- Holds a water-jet car at its launcher; a finger pushes it down 3 mm to free the car.
- Datum: nozzle axis at y = 0, y up; slide's mid-plane at z = 0, car toward +z.
- Nozzle: 7 mm, with a 5.8 mm groove from z = -1.3 to 0.5 that slopes back to 7 mm by z = 1.7. Its 5.2 mm tip arrives from +z and must click in by itself.
- Housing: y = -23 to 23, 26 mm wide and 8.2 mm deep; round the nozzle, fixed faces leave a gap of 2.8 mm. Above it a channel 6.6 mm wide, equally deep, runs up to y = 47.
- A fixed block, 3 mm wide, crosses the gap above the nozzle up to y = 11.
- Return spring: 4.8 mm inside, 6 mm outside, 13 mm long on the floor at y = -23; 5 to 8 N.
- Nozzle pull: 13 N, at most 16.5 N.
- Wet; 30,000 a year.

A flat plate with a keyhole does the whole job. Its slot is 8 mm wide. In the raised position the lower edge lies 2.95 mm from the axis, so it overlaps the 3.5 mm nozzle radius by 0.55 mm. After 3 mm of travel the slot's upper end is centred, with 0.5 mm of room all round.

The back of that edge stays square to bear the pull. The car's side has a 32 degree ramp, so the arriving tip pushes the slide down.

The plate is 2.4 mm thick and 20 mm wide. A window round the fixed block ends at y = 14 and makes the lower stop; the plate's top edge makes the upper one. The stem is a cross, 6 by 7.6 mm, guided by the channel. A 4.4 mm pin below centres the spring.

ABS suits the low load. The injection mould parts through the middle of the plate and the 20 mm domed button.

The part in CadQuery (millimetres):

```python
"""Release slide. Drawn up, with the lower edge of its slot in the nozzle's groove. The nozzle's tip pushes the ramp on that edge down, with about 10 N."""

from math import radians, sqrt, tan
import cadquery as cq

LEAD_IN = 0.4
DRAFT = 0.5
RIB_T = 1.4
CHAMBER_H = 46
SLIDE_T = 2.4
SLIDE_W = 20
SLIDE_FOOT = -10
SLIDE_PLAY = 0.2
RELEASE_TRAVEL = 3
KEYHOLE_D, LATCH_D, LATCH_RAMP, BLOCK_W, BLOCK_TOP, SPRING_PIN_D, SPRING_PIN_L = 8, 5.9, 30, 3, 11, 4.4, 4
STEM_W, STEM_T, BUTTON_D, BUTTON_Y, BUTTON_T = 6, 7.6, 20, 53, 3
LATCH_SPRING = dict(wire=0.6, outer=6, active_coils=7, free_length=18, fitted_length=CHAMBER_H / 2 + SLIDE_FOOT)

rise = (KEYHOLE_D - LATCH_D) / 2

# plate and stem
plate = (
    cq.Workplane("XY")
    .moveTo(0, SLIDE_FOOT)
    .rect(SLIDE_W, CHAMBER_H / 2 - SLIDE_FOOT, centered=(True, False))
    .extrude(SLIDE_T / 2, both=True)
)
stem = (
    cq.Workplane("XY")
    .rect(STEM_W, BUTTON_Y + 1, centered=(True, False))
    .extrude(SLIDE_T / 2, both=True)
)

# keyhole, with the latch's ramp
keyhole = (
    cq.Workplane("XY")
    .center(0, (rise + RELEASE_TRAVEL) / 2)
    .slot2D(RELEASE_TRAVEL - rise + KEYHOLE_D, KEYHOLE_D, 90)
    .extrude(SLIDE_T, both=True)
)
block_slot = (
    cq.Workplane("XY")
    .rect(BLOCK_W + 4 * SLIDE_PLAY, BLOCK_TOP + RELEASE_TRAVEL, centered=(True, False))
    .extrude(SLIDE_T, both=True)
)
ramp = cq.Workplane(
    obj=cq.Solid.makeCone(
        KEYHOLE_D / 2 - 0.05,
        KEYHOLE_D / 2 + SLIDE_T / 2 * tan(radians(LATCH_RAMP)),
        SLIDE_T / 2,
        pnt=cq.Vector(0, rise, 0),
        dir=cq.Vector(0, 0, 1),
    )
)

# stem's rib
rib = (
    cq.Workplane("XY")
    .moveTo(0, BLOCK_TOP + 2 * RELEASE_TRAVEL)
    .rect(SLIDE_T, BUTTON_Y + 1 - BLOCK_TOP - 2 * RELEASE_TRAVEL, centered=(True, False))
    .extrude(STEM_T / 2, both=True, taper=DRAFT)
)

# spring's seat and pin
seat = (
    cq.Workplane("XZ", origin=(0, SLIDE_FOOT, 0))
    .circle(LATCH_SPRING["outer"] / 2 + 0.3)
    .extrude(-RIB_T)
)
pin = cq.Workplane(
    obj=cq.Solid.makeCone(
        SPRING_PIN_D / 2,
        SPRING_PIN_D / 2 - LEAD_IN,
        SPRING_PIN_L,
        pnt=cq.Vector(0, SLIDE_FOOT, 0),
        dir=cq.Vector(0, -1, 0),
    )
)

# domed button
dome_h = BUTTON_T - 1.8
dome_r = ((BUTTON_D / 2) ** 2 + dome_h**2) / (2 * dome_h)
button = (
    cq.Workplane("XY")
    .moveTo(0, BUTTON_Y + BUTTON_T)
    .lineTo(0, BUTTON_Y - 0.6)
    .lineTo(BUTTON_D / 2, BUTTON_Y + 0.4)
    .lineTo(BUTTON_D / 2, BUTTON_Y + 1.8)
    .threePointArc(
        (BUTTON_D / 4, BUTTON_Y + BUTTON_T - dome_r + sqrt(dome_r**2 - (BUTTON_D / 4) ** 2)),
        (0, BUTTON_Y + BUTTON_T),
    )
    .close()
    .revolve(360, (0, 0, 0), (0, 1, 0))
)

result = (
    plate.union(stem)
    .cut(keyhole)
    .cut(block_slot)
    .cut(ramp)
    .union(rib)
    .union(seat)
    .union(pin)
    .union(button)
)
```
